Design the curved wall of a charcoal grill's fire bowl, a half cylinder lying on its side. All sizes are from the cylinder's axis and mid-length. The end plates' outer faces are at ±370 mm; their flanges, 16 mm deep, lap the outside of the wall at a radius of 188 mm. Two support straps cross underneath at ±312 mm, each with three M6 screws, at the bottom and 35 degrees either side. The shut lid's curled front edge comes to rest 8 mm above the axis. Its rear skirt has its inner face at 190.1 mm and its lower edge 9 mm above the axis, and should lap the bowl to keep smoke in. Rain must run out beyond a shelf below that ends at ±292 mm, and past the charcoal pan's end walls at ±335 mm. The wall may reach 350 °C. We build 20,000 a year.

One sheet of 0.8 mm DC01 is pierced flat, rolled to a 188 mm outside radius and hemmed. It is spot welded into its ends and then painted with silicone paint, which stands the heat.

The sheet runs on straight above the axis to form the rims. The front rim is 8 mm high, where the lid's curl lands; its hem folds inward and leaves the outside flush. The rear rim is 13 mm high, so it stands 4 mm up inside the lid's skirt. Its hem folds outward to 189.6 mm, which leaves 0.5 mm of air. The hems stiffen both long edges and hide the cut sheet.

The rims stop at ±353.7 mm, just short of the end plates' flanges, while the curved part runs on under them to ±365.4 mm.

Six 6.6 mm holes take the strap screws. Two 6 mm drains lie on the lowest line at ±343 mm, outside both the pan's end walls and the shelf.

The part in OpenSCAD (millimetres):

```openscad
// Bowl shell.

$fn = 96;

SHEET = 0.8;
STOUT = 1.5;
HEM = 4;  // flat of a folded edge
M6_HOLE = 6.6;
SIDES = [-1, 1];
// half length, shell radius, flange of the ends
BOWL_X = 370;
BOWL_R = 188;
BOWL_LAP = 16;
REAR_LIP = 5;
STRAIGHT = 8;  // each half cylinder runs on straight to its rim
DRAW_R = 3;  // outside radius of the drawn ends, in thicknesses; the shells stop short of it
// rain runs out beyond the pan and the bottom shelf
DRAIN_X = 343;
DRAIN_D = 6;
LEG_X = 312;
SADDLE_BOLT = 35;

inner = BOWL_R - SHEET;
eps = 0.01;

// Extrudes a YZ profile along x, half the length each way.
module along_x(half) {
    rotate([90, 0, 90])
        linear_extrude(height = 2 * half, center = true)
            children();
}

// Straight rim with its front face at y, its top edge hemmed to the rear.
module rim(y, high) {
    top = high - 1.5 * SHEET;
    along_x(BOWL_X - BOWL_LAP - 0.3)
        translate([y, 0])
            polygon(concat(
                [[0, -eps]],
                [for (a = [180:-7.5:0])
                    [1.5 * SHEET * (1 + cos(a)), top + 1.5 * SHEET * sin(a)]],
                [[3 * SHEET, top - HEM], [2 * SHEET, top - HEM]],
                [for (a = [0:7.5:180])
                    [SHEET * (1.5 + 0.5 * cos(a)), top + 0.5 * SHEET * sin(a)]],
                [[SHEET, -eps]]
            ));
}

// Cutters for a pair of holes along the bottom of the shell.
module bottom_pins(x, d) {
    for (s = SIDES)
        translate([s * x, 0, -BOWL_R])
            cylinder(d = d, h = 10, center = true);
}

module half_cylinder() {
    along_x(BOWL_X - DRAW_R * STOUT - 0.1)
        difference() {
            circle(r = BOWL_R, $fn = 360);
            circle(r = inner, $fn = 360);
            translate([-BOWL_R - 1, 0])
                square([2 * BOWL_R + 2, BOWL_R + 1]);
        }
}

difference() {
    union() {
        half_cylinder();

        // rims, hemmed to the rear
        rim(-BOWL_R, STRAIGHT);
        rim(inner, STRAIGHT + REAR_LIP);
    }

    for (k = [-1:1])
        rotate([k * SADDLE_BOLT, 0, 0])
            bottom_pins(LEG_X, M6_HOLE);
    bottom_pins(DRAIN_X, DRAIN_D);
}
```
